Close the underside of a servo case whose lower rim is 37.6 x 18.3 mm, with walls 0.85 mm thick, at 2.1 mm above the finished underside (z = 0). These thin walls enclose the board's room, which ends at x = 4.6; past that the case is solid round the motor. Screw columns fill the room's two corners beyond x = -14.85 and y = ±5.2. In the end wall at -x, a rubber cable sleeve sits in a notch 4.5 mm wide, open at the rim: the cover closes the notch and squeezes the sleeve by 0.3 mm, and the sleeve's inner flange reaches down to z = 1.25. Four 2 mm screws pass upward at x ±16.85, y ±7.2; their heads, 3.4 wide and 1.2 high, may not stand out below. The cover keeps a 15.5 mm motor in place on two pegs of the case, which enter its front face by 1 mm: its can ends at z = 2.2 on x = 10.15, and its rear boss and tags reach down to z = 1.2. It also supports a circuit board, underside at z = 4.2, along its long edges from x = -14 to 4, against ledges above it. Wires lie loose under the board. The servo sees vibration and dust, and 200,000 are built yearly.

The cover must be thin where the motor's tags hang and firm where it clamps. A PA6-GF30 moulding gives both in one piece: a 1 mm floor forms a tray, and the corners stay solid up to 2.1 mm.

Each corner is notched 1.3 mm from below, so the 1.2 mm screw heads stay 0.1 mm inside the underside with 0.8 mm of plastic above them. At the motor end, the two solid corners reach under the can with 0.1 mm of gap. The motor therefore can't drop off its locating features.

Spigots 0.8 mm high fit inside the long walls of the board's room, locate the cover and make a stepped joint against dust there, 19.35 mm long on each side. Round the motor and across the ends the seam is flat, and only the screws' clamping closes it. Four posts rise from the spigots to z = 4.05, which leaves the board 0.15 mm of play instead of bending it. Inside corners of the floor have 0.4 mm radii.

The part in CadQuery (millimetres):

```python
"""Bottom cover. Its two corner pads at the motor end (+x) reach under the motor's can, and keep it on its pegs."""

import math
import cadquery as cq

DRAFT = 0.6  # degrees
LEAD_IN = 0.3
ROOT_R = 0.4  # inside corners of the mouldings
CASE_L = 38.1
CASE_W = 18.8
CASE_R = 1.5
LOWER_SEAM_Z, UPPER_SEAM_Z = 2.1, 24
LIP_PLAY = 0.05
LIP_LEAD_IN = 0.2
SCREW_X, SCREW_Y = 16.85, 7.2
SCREW_HOLE_D = 2.2
COLUMN_R = 2
CORNERS = [(sx * SCREW_X, sy * SCREW_Y) for sx in (-1, 1) for sy in (-1, 1)]
RIM_WALL = 0.85  # at the lower seam, where the draft has thinned it
ROOM_END_X = 4.6
LEDGE_X = -13.2
LEDGE_W = 1.2
NOTCH_X, NOTCH_Y, NOTCH_H = 14.7, 5, 1.3
FLOOR_T = 1
SPIGOT_H, SPIGOT_T = 0.8, 0.9
BOARD_POSTS_X = (LEDGE_X, 3.2)
BOARD_Z = 4.2
BOARD_PLAY = 0.15
FOOT_INSET = (UPPER_SEAM_Z - LOWER_SEAM_Z) * math.tan(math.radians(DRAFT))  # what the draft takes off at the lower seam
ROOM_X, ROOM_Y = CASE_L / 2 - FOOT_INSET - RIM_WALL, CASE_W / 2 - FOOT_INSET - RIM_WALL


def level(z):
    return cq.Workplane("XY", origin=(0, 0, z))


def outline(inset=0.0):
    """The case in plan."""
    return (
        cq.Sketch()
        .rect(CASE_L - 2 * inset, CASE_W - 2 * inset)
        .vertices()
        .fillet(max(CASE_R - inset, 0.4))
        .reset()
    )


def corner_blocks(x, y, radius):
    """Four blocks that fill the corners beyond x and y."""
    return (
        cq.Sketch()
        .rarray(2 * x + CASE_W / 2, 2 * y + CASE_W / 2, 2, 2)
        .rect(CASE_W / 2, CASE_W / 2)
        .reset()
        .vertices()
        .fillet(radius)
        .reset()
    )


spigot_y = ROOM_Y - LIP_PLAY
cover = level(LOWER_SEAM_Z).placeSketch(outline(FOOT_INSET)).extrude(-LOWER_SEAM_Z, taper=2)

# notches for the screws' heads
cover = cover.cut(level(0).placeSketch(corner_blocks(NOTCH_X, NOTCH_Y, 2)).extrude(NOTCH_H))

# tray
tray = (
    cq.Sketch()
    .rect(2 * ROOM_X, 2 * (spigot_y - SPIGOT_T))
    .face(corner_blocks(NOTCH_X - 0.8, NOTCH_Y - 0.8, 2.8), mode="s")
)
cover = (
    cover.cut(level(FLOOR_T).placeSketch(tray).extrude(LOWER_SEAM_Z - FLOOR_T))
    .faces(cq.selectors.NearestToPointSelector((0, 0, FLOOR_T)))
    .edges()
    .fillet(ROOT_R)
)

# spigots inside the side walls, from end to end of the room
first, last = COLUMN_R - SCREW_X + LIP_PLAY, ROOM_END_X - LIP_PLAY
spigots = (
    level(LOWER_SEAM_Z)
    .pushPoints([((first + last) / 2, side * (spigot_y - SPIGOT_T / 2)) for side in (-1, 1)])
    .rect(last - first, SPIGOT_T)
    .extrude(SPIGOT_H)
)
cover = cover.union(spigots).faces(">Z").edges("|Y").chamfer(LEAD_IN)

# posts under the board
posts = (
    level(LOWER_SEAM_Z)
    .pushPoints([(x, side * (spigot_y - SPIGOT_T / 2)) for x in BOARD_POSTS_X for side in (-1, 1)])
    .rect(LEDGE_W, SPIGOT_T)
    .extrude(BOARD_Z - BOARD_PLAY - LOWER_SEAM_Z)
)
cover = cover.union(posts).faces(">Z").edges(">Y or <Y").chamfer(LIP_LEAD_IN)

screw_holes = level(NOTCH_H).pushPoints(CORNERS).circle(SCREW_HOLE_D / 2).extrude(LOWER_SEAM_Z - NOTCH_H)
result = cover.cut(screw_holes)
```
